Four lead battery blocks of 31 kg ride on a roll-out tray in a tow tractor, and one strap must hold them down through bumps and exchanges. They stand in a row on the tray's floor, each 227 mm high, and with foam at both ends the row fills 732 mm. From the row's middle, M6 nuts sit in the tray at 383 mm to either side, and the tray ends at 395 mm. Foam 12 mm thick goes on top of the blocks and should be squeezed by a third, which pushes up with as much as 350 N a block. Valve caps leave 158 mm free along the middle, a 30 mm square tube can be welded on top as a stiffener, and a 10 mm battery cable needs two M4 clip points at (39, -180) and (39, 0), across and along the row. Volume: 150 a year.

The foam fixes the height: 227 mm of block plus 8 mm of squeezed foam puts the underside at 235 mm. The strap is therefore a hat, laser-cut from 3 mm S235 and bent four times, 732 mm wide inside, so that its legs also hold the end foam against the row.

Its feet turn outward to 392 mm, inside the tray's end, with a 6.6 mm hole over each nut. Two screws then release all four blocks. A 90 mm width stays between the valve caps and gives the welded tube a broad base. The tube is needed: four blocks push up with 1,400 N, and a 3 mm strip alone would bow far more than the foam's 4 mm of squeeze. The two M4 holes near one edge are tapped directly in the sheet, which keeps the cable off the poles.

CAD program (OpenSCAD, mm):

```openscad
// Battery strap.

$fn = 96;

SIDES = [-1, 1];  // left, right
CLIP_REACH = 13;
TRAY_T = 3;
BLOCK = [322, 178, 227];
BLOCK_ROOM = 4;  // on every side of a block, which comes 2 over or under and swells; foam, squeezed by a third, packs it
BLOCK_PITCH = BLOCK[1] + BLOCK_ROOM;
STRAP_W = 90;
STRAP_SCREW_Y = 383;
STRAP_END = 392;
STRAP_GAP = 8;
STRAP_LEAD_X = 26;
STRAP_CLIPS = [for (y = [-180, 0]) [STRAP_LEAD_X, y]];  // for the plus lead
CLEAR_6 = 6.6;
CLIP_SCREW_R = 2;

leg = 2 * BLOCK_PITCH + BLOCK_ROOM / 2;
high = BLOCK[2] + STRAP_GAP;
bend_r = TRAY_T;  // inside of a bend
eps = 0.1;

function arc(centre, r, from, to, steps = 24) =
    [for (i = [0 : steps])
        let (a = from + (to - from) * i / steps)
        centre + r * [cos(a), sin(a)]];

// One face of the bent sheet, d above its underside
function face(d) =
    let (
        foot_r = bend_r + TRAY_T - d,
        top_r = bend_r + d,
        foot_y = leg + TRAY_T + bend_r,
        foot_z = TRAY_T + bend_r,
        top_y = leg - bend_r,
        top_z = high - bend_r
    )
    concat(
        [[-STRAP_END, d]],
        arc([-foot_y, foot_z], foot_r, -90, 0),
        arc([-top_y, top_z], top_r, 180, 90),
        arc([top_y, top_z], top_r, 90, 0),
        arc([foot_y, foot_z], foot_r, 180, 270),
        [[STRAP_END, d]]
    );

module section() {
    under = face(0);
    over = face(TRAY_T);
    polygon(concat(under, [for (i = [len(over) - 1 : -1 : 0]) over[i]]));
}

module strap() {
    difference() {
        rotate([90, 0, 90])
            linear_extrude(height = STRAP_W, center = true)
                section();

        for (s = SIDES)
            translate([0, s * STRAP_SCREW_Y, -eps])
                cylinder(h = TRAY_T + 2 * eps, r = CLEAR_6 / 2);

        for (clip = STRAP_CLIPS)
            translate([clip[0] + CLIP_REACH, clip[1], high - eps])
                cylinder(h = TRAY_T + 2 * eps, r = CLIP_SCREW_R);
    }
}

strap();
```
